The roof closes the rear tower of a compact CNC mill against dust, and takes an extraction hose. Datum: machine centre line, cabin front (y), top of the side walls.
- The walls' outer faces are at x ±402.5. Their top flanges have M5 threads at x ±383, y 640, 940 and 1,240; a bulkhead is held through holes at x ±383, y 1,159.
- The curved front cover ends at y 580.
- A status light stands at the front edge, from x 329 to 345, and reaches down past it. Its tail lies over the roof, back to y 655 and 2.5 mm above the datum.
- At the rear, y 1,290, an opening between x ±315 reaches down to an electrical cabinet whose top is 28 mm below the datum.
- An 80 mm hose, or a cap 130 mm across, sits at x 20, y 700. Two M5 screws hold it on a 108 mm circle, at -20 and 160 degrees.
- It comes off for service. 300 are needed a year.

The roof is a flat lid with two edges to close, so it is one 2 mm steel sheet, laser-cut, folded and powder-coated. It measures 801 x 707 mm and lies on the walls' flanges, 2 mm inside their outer faces. Eight M5 screws from above hold it, so it comes off from outside. It can't lift straight up, because the status light's tail lies over its front edge: it first slides back 75 mm, with its rear flange passing over the cabinet.

The front edge starts at y 583, 3 mm behind the curved cover. A 20 mm flange stiffens it, and stops at x ±323 so that the status light can pass down beside it. The 3 mm slot in front of the roof would let dust out when no hose draws, so a soft rubber strip, 30 mm wide and 1 mm thick, covers it. After coating, the strip is stuck on top of the roof from y 570 to 600, so that it laps 10 mm over the cover and the wall trims beside it, and rests on their rear edges, which are level with the roof's top. The status light's tail is only 0.5 mm above the roof, too low for the strip to pass under. The strip therefore comes in two lengths that butt against the light, 728 mm from x -399 to 329 and 54 mm from x 345 to 399; between them the tail itself covers the slot. Only the roof's side is glued, so the cover still comes off, and the roof still slides back and lifts past the tail.

The rear flange closes the opening above the cabinet. It ends 2 mm short of the cabinet's top, so the two don't have to be fitted to each other.

The hose's opening is a plain 80 mm hole. Its two screws go into clinch nuts, because 2 mm of steel is too thin for a good M5 thread.

The part in CadQuery (millimetres):

```python
"""Roof. Here z counts from the floor: the brief's datum, the top of the side walls, is at z 1878."""

import math
import cadquery as cq


def both_sides(points):
    return [*points, *[(-x, y) for x, y in points]]


def sin(degrees):
    return math.sin(math.radians(degrees))


def cos(degrees):
    return math.cos(math.radians(degrees))


CLINCH_HOLE = {3: 4.2, 4: 5.4, 5: 6.4, 6: 8.7}
PANEL_HOLE = 7  # an M5 screw across bends and welds
HALF_WIDTH, DEPTH, HEIGHT = 402.5, 1290, 1880
SHEET = 2
PANEL = 345  # half the width of the front opening, which the curved cover fills
WALL_TOP = HEIGHT - SHEET
INSIDE = HALF_WIDTH - SHEET
ROOF_SCREWS = [(383, y) for y in (640, 940, 1240)]
ROOF_FRONT = 583  # a rubber strip, stuck on top from y 570 to 600, covers the slot in front
BULKHEAD_Y = 1141
BULKHEAD_HEADS = [(383, BULKHEAD_Y + 18)]
PORT_AT = (20, 700)
PORT_BORE = 80
PORT_SCREWS = [(PORT_AT[0] + 54 * cos(a), PORT_AT[1] + 54 * sin(a)) for a in (-20, 160)]
CABINET_HALF = 311
CABINET_Z = (830, 1850)


def flange(body, y, back, half, length, t=SHEET):
    """Bends a flange down off the edge at y, with a relief at each end. back is the way into the sheet along y, 1 or -1."""
    relief = cq.Workplane("XY", origin=(0, y, HEIGHT)).box(2 * (half + t), 10 * t / 2, 5 * t)
    # the relief reaches 2.5 t into the sheet
    bend = (
        cq.Workplane("YZ", origin=(0, y, HEIGHT))
        .moveTo(back * 3 * t, 0)
        .lineTo(back * 2 * t, 0)
        .tangentArcPoint((0, -2 * t), relative=False)
        .lineTo(0, -length)
        .lineTo(back * t, -length)
        .lineTo(back * t, -2 * t)
        .tangentArcPoint((back * 2 * t, -t), relative=False)
        .lineTo(back * 3 * t, -t)
        .close()
        .extrude(half, both=True)
    )
    return body.cut(relief).union(bend)


roof = (
    cq.Workplane("XY", origin=(0, ROOF_FRONT, WALL_TOP))
    .box(2 * INSIDE, DEPTH - ROOF_FRONT, SHEET, centered=(True, False, False))
    .edges("|Z")
    .fillet(2)
)
roof = flange(roof, ROOF_FRONT, 1, PANEL - 22, 20)
roof = flange(roof, DEPTH, -1, CABINET_HALF, HEIGHT - CABINET_Z[1] - 2)

screw_holes = (
    cq.Workplane("XY", origin=(0, 0, WALL_TOP))
    .pushPoints(both_sides(ROOF_SCREWS + BULKHEAD_HEADS))
    .circle(PANEL_HOLE / 2)
    .extrude(SHEET)
)
port = cq.Workplane("XY", origin=(0, 0, WALL_TOP)).pushPoints([PORT_AT]).circle(PORT_BORE / 2).extrude(SHEET)
port_screws = (
    cq.Workplane("XY", origin=(0, 0, WALL_TOP))
    .pushPoints(PORT_SCREWS)
    .circle(CLINCH_HOLE[5] / 2)
    .extrude(SHEET)
)

result = roof.cut(screw_holes).cut(port).cut(port_screws)
```
